- Carries a gearmotor beside a hollow shaft and sets the distance between their gears.
- Datum: the shaft's axis.
- Behind: a bearing block, 80 x 74, with M4 threads at (±34, ±31). Its bearing, 65 mm outside, ends flush with the face and must not come out. The shaft is 54 mm here.
- Also behind: a 42 mm gearmotor of about 0.9 kg at (0, 60). It has a 22 mm pilot and four M4 threads on a 33 mm circle.
- In front: gears of 61 and 19 teeth, module 1.5. The large one turns 5 mm in front of the block's face. A gear case closes over both. Its outline has a radius of 55 mm round the shaft and 23 mm round the motor, and its four M3 threads lie 51.75 mm from the shaft's axis, at 62, 118, 200 and 340 degrees from +x.
- Tooth force 765 N, peak about 980 N.
- Greased inside, outdoors.
- Five a year.

Gear centres are this plate's real job: module 1.5 with 80 teeth in all needs 60 mm, and clearance holes would let the tooth force shift it. So the motor's 22 mm pilot hole is reamed. Two 3 mm dowels fix the plate to the bearing block and two more fix the gear case, with their holes reamed together with those of the neighbours.

It is 4 mm of 6061, laser-cut. That leaves 1 mm to the turning gear, so all eight M4 screws, for block and motor, are countersunk flush. The case's four screws come from behind, beside the block, through 3.4 mm holes.

The central hole is 61 mm. The 54 mm shaft turns freely in it, while 2 mm of plate all round covers the 65 mm bearing and keeps it in its seat.

The outline is the case's own: a 55 mm radius round the shaft, running with 10 mm fillets into a 23 mm radius round the motor.

The part in FreeCAD (millimetres):

```python
"""Roll plate. Dowels to the block and the motor's reamed pilot fix the gears' centres."""

import math
import FreeCAD as App
import Part
from FreeCAD import Vector

ROLL_MOTOR_PCD = 33
MOUNT_HOLES = (68, 62)
PLATE_PINS = [(35, 20), (-35, -20)]
ROLL_TEETH = 61
PINION_TEETH = 19
MODULE = 1.5
ROLL_CENTRES = MODULE * (ROLL_TEETH + PINION_TEETH) / 2
ROLL_PLATE_T = 4
CASE_R = 55
CASE_RIM, CASE_SCREWS, CASE_PINS = 51.75, (62, 118, 200, 340), (20, 160)  # radius and angles
SIDES = (1, -1)


def polar(r, angle):
    return r * math.cos(math.radians(angle)), r * math.sin(math.radians(angle))


def circle_of(d, count, start=0):
    return [polar(d / 2, start + 360 * k / count) for k in range(count)]


def corners(w, h, at=(0, 0)):
    return [(at[0] + a * w / 2, at[1] + b * h / 2) for a in SIDES for b in SIDES]


def holes(points, d, depth):
    """Cylinders to cut, from z = 0 up."""
    return [Part.makeCylinder(d / 2, depth, Vector(x, y, 0)) for x, y in points]


def case_outline():
    r, f = 46 / 2, 10
    # centre of the fillet between the case's circle and the slot's side
    cx = r + f
    cy = math.sqrt((CASE_R + f) ** 2 - cx ** 2)
    k = CASE_R / (CASE_R + f)
    # middle of the fillet's arc, halfway between its two tangent points
    to_case = Vector(-cx, -cy, 0).normalize()
    to_mid = (to_case + Vector(-1, 0, 0)).normalize()
    mx, my = cx + f * to_mid.x, cy + f * to_mid.y

    right = [Vector(cx * k, cy * k, 0), Vector(mx, my, 0), Vector(r, cy, 0), Vector(r, ROLL_CENTRES, 0)]
    left = [Vector(-p.x, p.y, 0) for p in right]
    edges = [
        Part.Arc(left[0], Vector(0, -CASE_R, 0), right[0]).toShape(),
        Part.Arc(right[0], right[1], right[2]).toShape(),
        Part.LineSegment(right[2], right[3]).toShape(),
        Part.Arc(right[3], Vector(0, ROLL_CENTRES + r, 0), left[3]).toShape(),
        Part.LineSegment(left[3], left[2]).toShape(),
        Part.Arc(left[2], left[1], left[0]).toShape(),
    ]
    return Part.Face(Part.Wire(edges))


def case_rim(angles):
    return [polar(CASE_RIM, a) for a in angles]


def roll_motor_screws():
    return [(x, y + ROLL_CENTRES) for x, y in circle_of(ROLL_MOTOR_PCD, 4, 45)]


plate = case_outline().extrude(Vector(0, 0, ROLL_PLATE_T))
cuts = holes([(0, 0)], 61, ROLL_PLATE_T)
cuts += holes([(0, ROLL_CENTRES)], 22, ROLL_PLATE_T)
cuts += holes(PLATE_PINS + case_rim(CASE_PINS), 3, ROLL_PLATE_T)
cuts += holes(case_rim(CASE_SCREWS), 3.4, ROLL_PLATE_T)
countersunk = corners(*MOUNT_HOLES) + roll_motor_screws()
cuts += holes(countersunk, 4.5, ROLL_PLATE_T)
cuts += [Part.makeCone(4.5, 0, 4.5, Vector(x, y, ROLL_PLATE_T), Vector(0, 0, -1)) for x, y in countersunk]

result = plate.cut(cuts).removeSplitter()
Part.show(result)
```
